- Job: fill three slanted windows in the right side of a toy robot's chest with red, glossy panes.
- Datum: x outward from the robot's centre plane, z up from the floor.
- The chest shell offers a flat seat on its inside, x 36 to 49.9, where the side wall begins, and z 154 to 200. A screw boss 4.8 mm across stands on it at x 43.5, z 193.7. The seat is turned 35° from the front toward the side, and the outer skin lies 2.7 mm in front of it.
- Window outlines (x, z); the openings are 0.2 mm larger all round:
  - (37.9, 182.6) (48.3, 184) (48, 189) (37.9, 186.8)
  - (38.6, 171.6) (48.7, 169) (48.4, 173.8) (38.6, 175.7)
  - (37.8, 161) (46.6, 156) (47.8, 160.3) (38.6, 164.8)
- The openings run straight to the front, not square to the seat.
- The panes stand slightly proud of the skin.
- Load: fingers only. Indoor use.
- 100,000 a year.

Three loose panes would mean three gluing jobs, so one backing plate carries them all. It is 1 mm thick, 36 mm high, and spans x 36.3 to 49.5, which keeps it inside the seat. The cement goes on the bars between the panes and on a rim of about 1.3 mm on the inner side. The outer side is tighter: the middle opening reaches x 48.7 + 0.2 = 48.9, and a plate that ended there would have no rim beside it. At x 49.5 the plate has 0.6 mm of rim there and stays 0.4 mm clear of the side wall.

The panes rise 3.6 mm from the plate. With 2.7 mm of chest in front of the seat, they stand about 0.9 mm proud, and their front edges are rounded by 1.3 mm.

I mould it in red SAN, which is glossy and tinted right through. Solid panes would sink, so each is hollow from behind, with 1.2 mm left at the front and about 1 mm at the sides. The pane sides run straight to the front like the openings, with the same slight draft. The strip therefore pushes in from behind and leaves the mould in that same direction, without side cores.

The part in build123d (millimetres):

```python
"""Right side strip. It is drawn at positive x, as for the left side, and then mirrored: in the result outward is -x, and the front is -y."""

import math
from build123d import *

WALL = 1
DRAFT, SLIM = 1, 0.55  # degrees; the panes and their hollows take the slim one
PAST = 2  # a room runs this far past the parting
FRONT = Plane.XZ  # sketches (x, z), heights toward the viewer
CUT = Mode.SUBTRACT


def rect(u0, u1, v0, v1, r=0):
    return [(u0, v0, r), (u1, v0, r), (u1, v1, r), (u0, v1, r)]


def inward(points):
    """The inward normal of each edge of a polygon."""
    edges = list(zip(points, [*points[1:], points[0]]))
    hand = math.copysign(1, sum(a[0] * b[1] - b[0] * a[1] for a, b in edges))
    return [Vector(a[1] - b[1], b[0] - a[0]).normalized() * hand for a, b in edges]


def inset(points, by):
    """The polygon (u, v, corner radius) with its edges moved in, all alike or each by its own amount."""
    by = by if isinstance(by, list) else [by] * len(points)
    normals, moved = inward(points), []
    for k, p in enumerate(points):
        a, b = normals[k - 1], normals[k]
        det = a.X * b.Y - a.Y * b.X
        shift = Vector(by[k - 1] * b.Y - by[k] * a.Y, by[k] * a.X - by[k - 1] * b.X) / det if abs(det) > 1e-6 else b * by[k]
        convex = (Vector(*points[(k + 1) % len(points)][:2]) - Vector(*p[:2])).dot(a) > 0
        radius = max(p[2] - (by[k - 1] + by[k]) / 2 * (1 if convex else -1), 0.3) if len(p) > 2 and p[2] else 0
        moved.append((p[0] + shift.X, p[1] + shift.Y, radius))
    return moved


def outline(plane, points, height=0):
    """A closed sketch of lines and corner arcs, at a height over the plane."""
    spots = [Vector(p[0], p[1], height) for p in points]
    ways = [((spots[k - 1] - s).normalized(), (spots[(k + 1) % len(spots)] - s).normalized()) for k, s in enumerate(spots)]
    halves = [math.radians(a.get_angle(b)) / 2 for a, b in ways]
    legs = [p[2] / math.tan(h) if len(p) > 2 else 0 for p, h in zip(points, halves)]
    room = [0.96 * (spots[k] - spots[k - 1]).length / max(legs[k] + legs[k - 1], 1e-9) for k in range(len(spots))]
    legs = [leg * min(1, room[k], room[(k + 1) % len(spots)]) for k, leg in enumerate(legs)]
    edges = []
    for k, (s, (a, b), leg, half) in enumerate(zip(spots, ways, legs, halves)):
        edges.append(Edge.make_line(spots[k - 1] + ways[k - 1][1] * legs[k - 1], s + a * leg))
        if leg:
            crown = s + (a + b).normalized() * leg * (1 - math.sin(half)) / math.cos(half)
            edges.append(Edge.make_three_point_arc(s + a * leg, crown, s + b * leg))
    return plane * Wire(edges)


def pad(plane, points, start, end, draft=DRAFT, wall=0, edge=0):
    """The outline drawn from start to end, narrowing by the draft; edge rounds its far end. With wall: the room inside it."""
    way, slope = math.copysign(1, end - start), math.tan(math.radians(draft))
    heights = (start - way * PAST, end - way * wall) if wall else (start, end)
    wires = [outline(plane, inset(points, wall + slope * way * (h - start)), h) for h in heights]
    solid = Solid.make_loft(wires, ruled=True) if draft else Solid.extrude(Face(wires[0]), plane.z_dir * (heights[1] - heights[0]))
    if edge > wall:
        solid = solid.fillet(edge - wall, solid.faces().sort_by(Axis(plane.origin, plane.z_dir * way))[-1].edges())
    return solid


def bar(plane, points, start, end):
    return pad(plane, points, start, end, 0)


def slab(plane, start, end):
    return bar(plane, rect(-300, 300, -300, 300), start, end)


def less(body, room):
    with BuildPart() as shell:
        add(body)
        add(room, mode=CUT)
    return shell.part


WINDOWS = [[(37.9, 182.6), (48.3, 184), (48, 189), (37.9, 186.8)], [(38.6, 171.6), (48.7, 169), (48.4, 173.8), (38.6, 175.7)], [(37.8, 161), (46.6, 156), (47.8, 160.3), (38.6, 164.8)]]
STRIP_OUTLINE, WINDOW_HIGH = rect(36.3, 49.5, 154.5, 190.5, 1), 3.6  # the plate runs 0.6 past the middle opening, for the cement
STRIP_FACE = Plane((43, -26.6, 0), (math.cos(math.radians(35)), math.sin(math.radians(35)), 0), (math.sin(math.radians(35)), -math.cos(math.radians(35)), 0))


def strip_body():
    with BuildPart() as body:
        add(bar(FRONT, STRIP_OUTLINE, 15, 40) & slab(STRIP_FACE, -WALL, 0))
        for points in WINDOWS:
            window = (pad(FRONT, points, 20, 36, SLIM) & slab(STRIP_FACE, -0.5, WINDOW_HIGH)).solid()
            add(window.fillet(1.3, window.faces().sort_by(Axis(STRIP_FACE.origin, STRIP_FACE.z_dir))[-1].edges()))
    return body.part


def strip_room():
    return [pad(FRONT, inset(points, 0.95), 15, 36, SLIM) & slab(STRIP_FACE, -PAST, WINDOW_HIGH - 1.2) for points in WINDOWS]


def make_left_side_strip():
    return less(strip_body(), strip_room())


part = make_left_side_strip()

with BuildPart() as mirrored:
    add(part.mirror(Plane.YZ))

result = mirrored.part
```
